- A fixed axle on a robot's elbow, on which a levelling rocker swings.
- Datum: the arm's mounting face, with distances measured outward.
- In the arm: an 82 mm H7 pocket, deeper than 4 mm, and six M6 threads on a 98 mm circle.
- On the axle: two tapered roller bearings, 30 x 55 x 17. The first inner ring starts at 18 mm, the second ends at 60 mm.
- A slotted locknut M30 x 1.5, 7 mm thick, sets their play from outside. Thread lock secures it.
- A lip seal for a 38 mm shaft runs from 12.5 to 17.5 mm.
- The rocker's 92 mm hub turns from 12 mm outward.
- Rare worst case: about 61 kN on the inner bearing, when a stop is struck at full speed and its safety switch fails. The outer bearing then pulls the other way with about 35 kN, as buffer and rods load the rocker on the arm's side of both.
- 300 pieces yearly; greased, dust outside.

The axle is held at one end only, and the blow falls hardest on its inner bearing, so the material has to be strong. The two bearings' loads act at about 22 and 56 mm, and bend the stub at its 18 mm shoulder by 35 x 38 - 61 x 4 = 1086 N m. In a 30 mm section I estimate about 410 MPa from that. In a bar thick enough for the flange, 42CrMo4 yields at 550 MPa or more, so it stays straight.

Everything is round, so it is turned from a billet, drilled, and ground where the bearings sit and the seal runs. The 114 mm flange is 10 mm thick, which leaves 2 mm to the turning hub. The screws' heads are therefore sunk 6.5 mm, since the hub would sweep over them. A spigot 4 mm high centres the flange in the arm.

A 38 mm collar serves as the seal's track and ends in the shoulder for the first bearing at 18 mm. From there the stub is 30 mm thick to its end at 68 mm. Thread and journal share that diameter, so both bearings slide over the thread. A relief from 58 to 61 mm lets the nut press on the second bearing before the thread runs out.

The journal's foot at 18 mm has a radius of 0.8 mm, as the stub is stressed most just there: a crack could start in a sharp corner, and a grinding wheel can't leave one. The bearing's inner ring has room for 1 mm.

CAD program (CadQuery, mm):

```python
"""Rocker stub."""

import cadquery as cq

CLEAR = {3: 3.4, 4: 4.5, 5: 5.5, 6: 6.6, 8: 9, 10: 11, 12: 13.5}
SLIP = 0.03  # off a spigot's diameter
HEAD_Y = (57, 120)
STUB_PILOT, STUB_CIRCLE = 82, 98
ROCKER_BEARING, ROCKER_SEAL = (30, 55, 17), (38, 55, 5)  # 32006
STUB_FLANGE, STUB_FLANGE_T, STUB_SHOULDER, STUB_END = 114, 10, 138, 188
STUB_FOOT_R = 0.8  # at the journal's foot; the bearing's inner ring has room for 1
SPACER_T = 3
CIRCLIP_T = 2

STUB_NUT = STUB_SHOULDER + 2 * (ROCKER_BEARING[2] + SPACER_T) + CIRCLIP_T - HEAD_Y[1]
STUB_RELIEF = (STUB_NUT + 1, STUB_NUT - 2, ROCKER_BEARING[0] - 2.4)

shoulder_z = STUB_SHOULDER - HEAD_Y[1]
foot_box = ROCKER_BEARING[0] / 2 + 1

# spigot and flange, with the counterbored screw holes
stub = (
    cq.Workplane("XY", origin=(0, 0, -4))
    .circle((STUB_PILOT - SLIP) / 2)
    .extrude(4)
    .faces("<Z").edges().chamfer(0.8)
    .faces(">Z").workplane()
    .circle(STUB_FLANGE / 2)
    .extrude(STUB_FLANGE_T)
    .faces(">Z").edges().chamfer(1)
    .faces(">Z").workplane()
    .polarArray(STUB_CIRCLE / 2, 0, 360, 6)
    .cboreHole(CLEAR[6], 11, 6.5)
)

# seal seat and bearing journal
stub = (
    stub.faces(">Z").workplane()
    .circle(ROCKER_SEAL[0] / 2)
    .extrude(shoulder_z - STUB_FLANGE_T)
    .faces(">Z").edges().chamfer(0.5)
    .faces(">Z").workplane()
    .circle(ROCKER_BEARING[0] / 2)
    .extrude(STUB_END - STUB_SHOULDER)
    .faces(">Z").edges().chamfer(1.2)
    .edges(cq.selectors.BoxSelector(
        (-foot_box, -foot_box, shoulder_z - 0.1),
        (foot_box, foot_box, shoulder_z + 0.1),
        boundingbox=True,
    ))
    .fillet(STUB_FOOT_R)
)

# thread relief
relief = (
    cq.Workplane("XY", origin=(0, 0, STUB_RELIEF[1]))
    .circle(ROCKER_BEARING[0] / 2 + 1)
    .circle(STUB_RELIEF[2] / 2)
    .extrude(STUB_RELIEF[0] - STUB_RELIEF[1])
)

result = stub.cut(relief)
```
